The camera gimbal of a small quadcopter hangs from a plate that floats on soft dampers, so that rotor vibration (97 Hz in hover) doesn't reach the picture. Design that plate.

Coordinates in mm: x left, y aft, z up from the floor.

- Four silicone dampers at (±9, -83) and (±11, -64) carry it with its underside at z 49.7. Each has a 3.8 neck, 1.2 long, between wider collars, and is pulled through.
- The gimbal's holder, 37 g with all it carries, bears on the underside. Two 1.7 screws enter it from above at (5.3, -54.6) and (-1.3, -54.6).
- The gimbal's circuit board, 32 x 24, lies above: underside z 53.4, holes at (±13, -79) for 1.7 thread-forming screws 4.5 long.
- Fixed towers, 6 across, stand at (±18, -57). The plate must float without touching them.

One per aircraft, 50,000 a year.

The dampers' necks fix the thickness at 1.2 mm, and the load is only 37 g, so a flat ABS moulding is enough. Its two bosses stand on one side, and the mould needs no slides.

The outline follows the load. It is 32 mm wide where the circuit board sits and encloses all four dampers. Toward the tail it narrows to 16.8 mm, which leaves almost 3 mm to each tower, and runs back just far enough to take the holder's screws.

Damper holes are 3.8 mm, the size of the neck, so the collars hold the plate above and below. The holder's screws pass through 2.0 mm holes.

Two 4 mm bosses lift the board 2.5 mm off the plate. Their 1.4 mm pilot holes run right through, because a 4.5 mm screw through a 0.8 mm board needs the full 3.7 mm. The middle has an opening of 12 x 15.5 mm.

The model, in CadQuery:

```python
"""Gimbal plate. It stands on the dampers, and carries the hanger and the gimbal board."""

import math
import cadquery as cq

WALL = 1.2
DRAFT = 0.6
BOSS_D, PILOT_D, CLEAR_D = 4.0, 1.4, 2.0  # for 1.7 mm thread-forming screws
SIDES = (1, -1)  # left, right
DECK = 42.5  # underside of the board deck
DECK_TOP = DECK + WALL
GIMBAL = (0, -77, 23)
GIMBAL_MOTOR_H = 9.0
FLANGE = 1.4
ROLL_FACE = 14.0  # roll motor's rotor, behind the pitch axis
ROLL_X = 2.0  # the gimbal's roll axis lies this far left of the middle, and the holder's two screws are placed about it
HANGER_Y = ROLL_FACE + GIMBAL_MOTOR_H
HANGER_BLOCK = 4.0
HANGER_SCREWS = [(ROLL_X + s * 3.3, GIMBAL[1] + HANGER_Y + FLANGE - HANGER_BLOCK / 2) for s in SIDES]
DAMPERS = [(s * x, y) for x, y in ((9, -83), (11, -64)) for s in SIDES]
DAMPER_H = 6.0
DAMPER_NECK = 3.8
PLATE_Z = DECK_TOP + DAMPER_H
GIMBAL_BOARD_AT = (0, -73, PLATE_Z + 3.7)
GIMBAL_BOARD_HOLES = [(s * 13, -6) for s in SIDES]


def tan(degrees):
    return math.tan(math.radians(degrees))


def both(half):
    """A half outline and its mirror image in x = 0."""
    return half + [(-x, y) for x, y in reversed(half)]


def shifted(places, at):
    return [(x + at[0], y + at[1]) for x, y in places]


board = shifted(GIMBAL_BOARD_HOLES, GIMBAL_BOARD_AT)

plate = (
    cq.Workplane("XY", origin=(0, 0, PLATE_Z))
    .polyline(both([(12.5, -87), (16.2, -80), (14.6, -61), (8.4, -58.5), (8.4, -52.2)]))
    .close()
    .extrude(WALL)
)
plate = plate.edges("|Z").filter(lambda e: e.Center().y < -60).fillet(4)
plate = plate.edges("|Z").filter(lambda e: abs(e.Center().y + 58.5) < 0.01).fillet(2)
plate = plate.edges("|Z and >Y").fillet(1.5)

window = (
    cq.Workplane("XY", origin=(0, -70.75, PLATE_Z))
    .rect(12, 15.5)
    .extrude(WALL)
    .edges("|Z")
    .fillet(2.5)
)

# the bosses are BOSS_D wide at the top and widen towards the plate
boss_h = GIMBAL_BOARD_AT[2] - PLATE_Z - WALL
boss = cq.Solid.makeCone(BOSS_D / 2 + boss_h * tan(DRAFT), BOSS_D / 2, boss_h)
bosses = (
    cq.Workplane("XY", origin=(0, 0, PLATE_Z + WALL))
    .pushPoints(board)
    .eachpoint(lambda loc: boss.moved(loc))
)

plate = plate.cut(window).union(bosses)

for places, d in ((board, PILOT_D), (DAMPERS, DAMPER_NECK), (HANGER_SCREWS, CLEAR_D)):
    drills = (
        cq.Workplane("XY", origin=(0, 0, PLATE_Z))
        .pushPoints(places)
        .circle(d / 2)
        .extrude(GIMBAL_BOARD_AT[2] - PLATE_Z)
    )
    plate = plate.cut(drills)

result = plate
```
